Six of these connect a three-pole switch to its cables, 180,000 a year. Each carries 250 A, and 8 kA for a second, from an M10 lug or 25 mm bar to moving contacts. Measure from the shaft, x outward. Sprung domes land on both faces at x = 20 mm, 4.05 mm above and below the axis, sweeping in from below; they wait 3.5 mm apart and must end 4 mm apart. When open, the moving contacts reach x = 8.05 mm and need 8 mm of air. Two mouldings clamp the piece and end at x = 45 mm. A 5 mm steel rod in a 7 mm sleeve passes at (37, 8) mm and needs 3 mm to live metal. Cable pull, push and bolt torque go into the mouldings. The lug hole lies 12.5 mm from the tip, and the tip within 90 mm of the shaft.

Copper strip of 4 mm, pierced and blanked, suits a flat part at this volume; silver plating keeps the contact faces low in resistance.

- The contact end starts at x = 16.5 mm, which leaves 8.45 mm to the open contacts.
- The palm is 25 mm wide, 100 mm² or 2.5 A/mm². Its tip is at 77 mm, so the centre of the 10.5 mm hole lies 19.5 mm outside the body.
- A notch of 5.5 mm radius keeps 3 mm from the rod. It narrows the copper to about 15 x 4 mm, 4.2 A/mm²; I accept this over a short neck.
- A heel 2.5 mm deep, from x = 31 to 38 mm, holds against a pull. The shoulder at x = 45 mm meets the body's face and takes a push. The straight edges take bolt torque.
- Each dome must rise 0.25 mm. An 8 degree lead-in, ground 0.6 mm deep on both faces of the entry edge, lifts it gently.

CAD program (FreeCAD, mm):

```python
"""Terminal."""

import FreeCAD as App
import Part
from FreeCAD import Vector
from math import radians, tan

PLAY = 0.3
BODY_W = 90
WINDOW_FRONT = 21
ROD_AT = (37, 8)
BAR_W, BAR_T, BAR_TIP, BAR_HOLE, BAR_END = 25, 4, 77, 10.5, 12.5
PAD_FROM, PAD_TO, PAD_W, LAND_FROM, LAND, NOTCH_R = 16.5, 23.5, 19, 34, 3.5, 5.5
HEEL_FROM, HEEL_TO, HEEL = 31, 38, 15
ENTRY_EDGE = ((PAD_FROM, -PAD_W / 2), (WINDOW_FRONT, -BAR_W / 2))
BEVEL, BEVEL_ANGLE = 0.6, 8


def terminal_outline(relief=0):
    """Its straight edges take the lug's torque, heel and shoulder a pull or push. Relief is only for the mouldings' seat, which is cut from the same outline and eased at its thin walls; the terminal has 0."""
    half, heel = BAR_W / 2, HEEL + relief
    points = [*ENTRY_EDGE, (HEEL_FROM, -half), (HEEL_FROM, -heel), (HEEL_TO, -heel), (HEEL_TO, -half), (BAR_TIP, -half), (BAR_TIP, half),
              (BODY_W / 2, half), (BODY_W / 2, LAND), (LAND_FROM, LAND), (PAD_TO, PAD_W / 2), (PAD_FROM, PAD_W / 2)]
    wire = Part.makePolygon([Vector(x, y, 0) for x, y in points + points[:1]])
    s = Part.Face(wire).extrude(Vector(0, 0, BAR_T))
    s = s.cut(Part.makeCylinder(NOTCH_R - relief, BAR_T, Vector(*ROD_AT, 0)))
    rod = Vector(*ROD_AT, BAR_T / 2)
    corners = [e for e in s.Edges
               if abs(e.CenterOfMass.z - BAR_T / 2) < 1e-6 and (e.CenterOfMass - rod).Length > NOTCH_R + PLAY]
    return s.makeFillet(0.8, corners)


a, b = [Vector(x, y, 0) for x, y in ENTRY_EDGE]
run = BEVEL / tan(radians(BEVEL_ANGLE))

p = terminal_outline()
p = p.cut(Part.makeCylinder(BAR_HOLE / 2, BAR_T, Vector(BAR_TIP - BAR_END, 0, 0)))

# lead-in for the blades
along = (b - a).normalize()
inward = Vector(-along.y, along.x, 0)
start = a - along * BAR_W
profile = [(-run, BAR_T - 2 * BEVEL), (run, BAR_T), (-run, BAR_T), (-run, BAR_T - 2 * BEVEL)]
wire = Part.makePolygon([start + inward * x + Vector(0, 0, z) for x, z in profile])
lead_in = Part.Face(wire).extrude(along * (2 * BAR_W))
p = p.cut(lead_in)
p = p.cut(lead_in.mirror(Vector(0, 0, BAR_T / 2), Vector(0, 0, 1)))

result = p
Part.show(result)
```
